One of the robot's wrist belts needs a guide on the open side of its motor pulley. It has to go on after the belt, so it can't be part of the pulley.

Measured from the belt's middle, the pulley's end face is at 3.75 mm. The pulley is 43.2 across its teeth, and the belt's back runs at radius 22.8. An M3 screw in the shaft's end, with a washer 12 across and 1 thick, is there to clamp pulley and guide together. The shaft stops 0.25 short of the pulley's face.

A second belt passes alongside, its near edge at 7.25 mm. The belt only drifts against the guide lightly, but it rubs there for years at up to 5,000 rpm. It's dry inside the cover. 400 pieces a year.

The guide only has to stop a drifting belt, so a flat disc of sheet is enough. I use 0.76 mm stainless 304, which needs no coating that the belt could wear off. It is laser cut, then tumbled, because a raw laser edge would cut into the belt.

The radius is 24.1 mm. That stands 2.5 above the pulley and 1.3 above the belt's back, so the belt can't climb over.

Its single hole is 3.2 mm, for the M3 screw. The disc covers the pulley's bore, and since the shaft stops short, the screw presses the disc onto the pulley and clamps both. Its outer face lies at 4.5 mm, which leaves 2.7 mm to the passing belt.

The model, in FreeCAD:

```python
"""Bend motor flange. z = 0 is the face that lies on the pulley, 3.75 from the belt's middle; z runs outward."""

import math
import FreeCAD as App
import Part
from FreeCAD import Vector

BELT_PITCH = 3
PITCH_LINE = 0.38
FLANGE_SHEET = 0.76
FLANGE_RISE = 2.5
BELTS = {"bend": (46, 40, 276, 11.6, -92.5), "twist": (20, 60, 309, 11, -102.75)}


def pulley_radius(teeth):
    return teeth * BELT_PITCH / math.tau - PITCH_LINE


teeth = BELTS["bend"][0]
hole = 3.2

flange = Part.makeCylinder(pulley_radius(teeth) + FLANGE_RISE, FLANGE_SHEET)
flange = flange.cut(Part.makeCylinder(hole / 2, FLANGE_SHEET + 2, Vector(0, 0, -1)))

result = flange
Part.show(result)
```
